- Holds the shaft seal in front of a robot's last reducer, so that dust and water stay out of its output bearing.
- Datum: the front face of the reducer's fixed flange, Z = 0, with Z outward. The flange is 10 thick and 132 across.
- A collar 110 across stands 8 mm out of that face.
- Twelve M5 screws on a 121 circle hold the reducer to the wrist behind it and can hold this part as well.
- The turning tool flange is 100 across, from Z 10 to 26. A tool 128 across is bolted to its front.
- Seal: 100 × 110 × 6.
- The wrist body behind is 134 across.
- A mark must show the flange's zero position. It belongs on +X, midway between two of the screws.
- Splashes and knocks from cartons; up to 355°/s.
- Required: 400 a year.

The seal must run true to the tool flange, so the ring centres on the reducer's own collar. It is turned from 6061-T6 tube, which wastes little metal and doesn't rust where paint is knocked off.

The first 10 mm of the bore are 110.1, an easy fit on the collar. The rest is 110.0, where the seal is pressed in flush with the front. The ring is 20 long and ends 6 mm behind the tool's face, so the tool turns free of it. Its outside is 134, level with the wrist body. The reducer's flange between them is 132, which leaves a groove 10 wide and 1 mm deep. A carton's flap can sooner catch in the 6 mm gap between ring and tool, which is 14 deep from the tool's edge.

The reducer's twelve screws also hold the ring. Its rear face is coated with liquid sealant first, or water would creep in between ring and flange, past the seal. Their heads sink 6 mm into 9 mm counterbores; a usual 10 mm one would nearly cut into the seal's bore. A small drilled dot on the rim marks zero.

CAD program (CadQuery, mm):

```python
"""Flange guard. Here z runs outward from the wrist's centre; the front face of the reducer's flange, the brief's Z = 0, lies at z = 188."""

import cadquery as cq

CLEAR = {3: 3.4, 4: 4.5, 5: 5.5, 6: 6.6, 8: 9, 10: 11, 12: 13.5, 16: 17.5, 24: 26}
LEAD = 0.5  # lead-in chamfer


def piloted(d):
    """The bore that takes a bought unit's spigot."""
    return d + (0.2 if d > 240 else 0.1)


def zero_mark(face, *spots):
    """Drilled dots. Those on two links stand in line at the axis's zero, well within the one motor turn that its encoder must be told"""
    return face.pushPoints(spots).circle(3 / 2).extrude(-1.5)


UNIT_BODY_D = 110
UNIT_PCD = 121
UNIT_FLANGE = 10
BODY_NOSE_Z, BODY_NOSE_D = 178, 134

GUARD_Z = (BODY_NOSE_Z + UNIT_FLANGE, BODY_NOSE_Z + 30)
GUARD_R = BODY_NOSE_D / 2
PILOT_R, BORE_R = piloted(UNIT_BODY_D) / 2, UNIT_BODY_D / 2
GUARD = [
    (GUARD_R - LEAD, GUARD_Z[0]),
    (GUARD_R, GUARD_Z[0] + LEAD),
    (GUARD_R, GUARD_Z[1] - LEAD),
    (GUARD_R - LEAD, GUARD_Z[1]),
    (BORE_R + LEAD, GUARD_Z[1]),
    (BORE_R, GUARD_Z[1] - LEAD),
    (BORE_R, GUARD_Z[0] + 10),
    (PILOT_R, GUARD_Z[0] + 10),
    (PILOT_R, GUARD_Z[0] + LEAD),
    (PILOT_R + LEAD, GUARD_Z[0]),
]
GUARD_ZERO = zero_mark(cq.Workplane("YZ", origin=(GUARD_R, 0, 0)), (0, GUARD_Z[1] - 4))

result = (
    cq.Workplane("XZ")
    .polyline(GUARD)
    .close()
    .revolve(360, (0, 0), (0, 1))
    .faces(">Z")
    .workplane(origin=(0, 0, GUARD_Z[1]))
    .polarArray(UNIT_PCD / 2, 15, 360, 12)
    .cboreHole(CLEAR[5], 9, 6)
    .cut(GUARD_ZERO)
)
```
